Needed: 20 gear wheels a year for the last reduction of a valve drive, each running loose on a 54.95 mm journal and driving it only through friction. Two friction rings, 110 mm outside, 55.5 mm inside and 3 mm thick, grip the wheel between 114 mm steel plates whose faces stand 24 mm apart, pressed with 9 kN, and slip at 80 N·m or at most 95. The pinion has 25 teeth of module 2.5 and 20° pressure angle, 34 mm long, at a centre distance of 140 mm; the wheel turns at 32 rpm, partly under oil, in a case that leaves 227 mm of diameter.

The centre distance fixes the teeth: 2 × 140 / 2.5 − 25 = 87. The wheel is then 222.5 mm over the tips and fits the case.

The clutch limits the tooth force to 95 / 0.109 = 870 N. On a 30 mm face that bends the teeth by only about 27 MPa, so C45 is hobbed and left unhardened. The face is 4 mm shorter than the pinion's, so it stays in full mesh if either shifts a little.

The friction rings need 24 − 2 × 3 = 18 mm between them. I turn a 118 mm recess, 6 mm deep, into each side of the rim; it leaves an 18 mm web and clears the plates by 2 mm all round. The friction rings and about half of each plate thus sit within the wheel's own width.

The 55 mm bore has no keyway and runs with 0.05 mm of play, because the wheel must slip on its journal. Six 28 mm holes pass through outside the recess.

The model, in CadQuery:

```python
"""Slow wheel."""

import math
import cadquery as cq


def sin(angle):
    return math.sin(math.radians(angle))


def cos(angle):
    return math.cos(math.radians(angle))


SLOW_MODULE = 2.5
SLOW_WHEEL = 87
SLOW_W = 30
SLOW_BORE = 55
SLOW_RECESS_D = 118
SLOW_WEB = (6, SLOW_W - 6)
WEB_HOLES, WEB_HOLE_D = (162, 6), 28
BACKLASH = 0.2


def teeth(module, count, width):
    """A 20 degree involute spur gear with a tooth on +x."""
    pitch = module * count / 2
    base, root, tip = pitch * cos(20), pitch - 1.25 * module, pitch + module

    def unrolled(r):
        pressure = math.acos(base / r)
        return math.degrees(math.tan(pressure) - pressure)

    def flank(r, k, side):
        angle = 360 * k / count + side * (90 / count - math.degrees(BACKLASH / 4 / pitch) + unrolled(pitch) - unrolled(r))
        return r * cos(angle), r * sin(angle)

    middle = (root + tip) / 2
    profile = cq.Workplane("XY").moveTo(*flank(root, 0, -1))
    for k in range(count):
        if k:
            profile = profile.lineTo(*flank(root, k, -1))
        profile = (
            profile.threePointArc(flank(middle, k, -1), flank(tip, k, -1))
            .lineTo(*flank(tip, k, 1))
            .threePointArc(flank(middle, k, 1), flank(root, k, 1))
        )
    return profile.close().extrude(width)


lower_recess = cq.Workplane("XY").circle(SLOW_RECESS_D / 2).extrude(SLOW_WEB[0])
upper_recess = (
    cq.Workplane("XY")
    .workplane(offset=SLOW_WEB[1])
    .circle(SLOW_RECESS_D / 2)
    .extrude(SLOW_W - SLOW_WEB[1])
)
web_holes = (
    cq.Workplane("XY")
    .polarArray(WEB_HOLES[0] / 2, 0, 360, WEB_HOLES[1])
    .circle(WEB_HOLE_D / 2)
    .extrude(SLOW_W)
)
bore = cq.Workplane("XY").circle(SLOW_BORE / 2).extrude(SLOW_W)

result = (
    teeth(SLOW_MODULE, SLOW_WHEEL, SLOW_W)
    .cut(lower_recess)
    .cut(upper_recess)
    .cut(web_holes)
    .cut(bore)
)
```
